Torque has to pass from a robot's motor into a sterile instrument set, through a plate that belongs to the drape. This loose piece in the plate passes it on.

- Below: a sprung dog with a blade 7.4 long, 2.5 thick and 1.8 high, 1 mm off centre, with 5° flanks.
- Above: a driven shaft with a slot to suit an identical blade.
- When engaged, the two end faces are 6.2 mm apart. The shafts may be out of line by a few tenths of a millimetre.
- Plate: a round seat 16 mm across and 4.6 high, with an 11.5 mm hole in its floor and a 12 mm hole in the lid above. The piece must not fall out either way.
- The motor turns slowly until the parts drop together. They must do so at only one angle, and then without play.
- Torque 0.5 N m, both ways, dry.
- 150 a year.

Shafts that are slightly out of line need a coupling that can slide in two directions. The slot underneath and the blade on top therefore lie crosswise, as in an Oldham coupling. I turn the body from acetal, which slides dry, and mill the blade and slot.

A flange 15 mm across and 2.1 mm thick stays between the plate and its lid, with 0.5 mm of float all round. The 11 mm hub passes through the lid. The body is 5.8 mm high, which leaves 0.2 mm at each end face.

Those gaps let the 5° flanks meet before the faces do, so the dog's spring wedges out the play. Blade and slot keep the 1 mm offset and can engage at one angle only. The slot is 10.8 mm long for a 7.4 mm blade, because its ends are rounded to 1.2 mm and its flanks are straight for only 8.4 mm. That gives 0.5 mm of slide each way and leaves 2 mm of flange beyond each end. In a 9.4 mm slot the flanks are straight for only 7 mm: the corners of the dog's blade foul the rounds even when the shafts are in line, and the piece cannot slide on the dog. I go no longer than 10.8 mm, as the slot's roof already ends just inside the hub's edge, and beyond that the flange leaves only 0.2 mm over it.

The blade's outer flank is only 5.9 mm long. At 0.5 N m half of it carries about 150 N on 4.7 mm², or 32 N/mm².

CAD program (CadQuery, mm):

```python
"""Sterile coupler. Floats in the drape plate. Its slot and its blade lie crosswise, so it passes on the turn between shafts that are not in line. Heights count from the roll axis of the robot's head: the underside lies at z = 59.3."""

import math
import cadquery as cq

DECK_HIGH = 50
DRAPE_PLATE_T, DRAPE_LID_T = 12, 2
COUPLER_D = 15
COUPLER_HUB = 11
COUPLER_FLOAT = 0.5


def tan(a):
    return math.tan(math.radians(a))


BLADE, BLADE_OFF, BLADE_TAPER, BLADE_GAP = (7.4, 2.5, 1.8), 1, 5, 0.2  # long, thick, high
SLOT = BLADE[1] - 2 * BLADE_GAP * tan(BLADE_TAPER)
SLOT_DEEP = BLADE[2] + 0.1
SLOT_END = 1.2  # radius of the slot's end rounds, which the blade's corners must not reach
SET_LIFT, DRIVEN_FOOT, COUPLER_Z = DRAPE_PLATE_T + DRAPE_LID_T, 1.3, (59.3, 61.4)


def blade(foot):
    r = BLADE[0] / 2
    y0, y1 = BLADE_OFF - BLADE[1] / 2, BLADE_OFF + BLADE[1] / 2
    x0, x1 = math.sqrt(r**2 - y0**2), math.sqrt(r**2 - y1**2)
    return (
        cq.Workplane("XY", origin=(0, 0, foot))
        .moveTo(-x0, y0)
        .lineTo(x0, y0)
        .threePointArc((r, 0), (x1, y1))
        .lineTo(-x1, y1)
        .threePointArc((-r, 0), (-x0, y0))
        .close()
        .extrude(BLADE[2], taper=BLADE_TAPER)
    )


def coupling_slot(low, half):
    mouth = cq.Sketch().rect(SLOT, 2 * half).vertices().fillet(SLOT_END)
    return (
        cq.Workplane("XY", origin=(-BLADE_OFF, 0, low))
        .placeSketch(mouth)
        .extrude(SLOT_DEEP, taper=BLADE_TAPER)
    )


(low, top), shoulder = COUPLER_Z, DECK_HIGH + SET_LIFT + DRIVEN_FOOT - BLADE_GAP

result = (
    cq.Workplane("XY", origin=(0, 0, low))
    .circle(COUPLER_D / 2)
    .extrude(top - low)
    .union(cq.Workplane("XY", origin=(0, 0, low)).circle(COUPLER_HUB / 2).extrude(shoulder - low))
    .union(blade(shoulder))
    .cut(coupling_slot(low, BLADE[0] / 2 + COUPLER_FLOAT + SLOT_END))
)
```
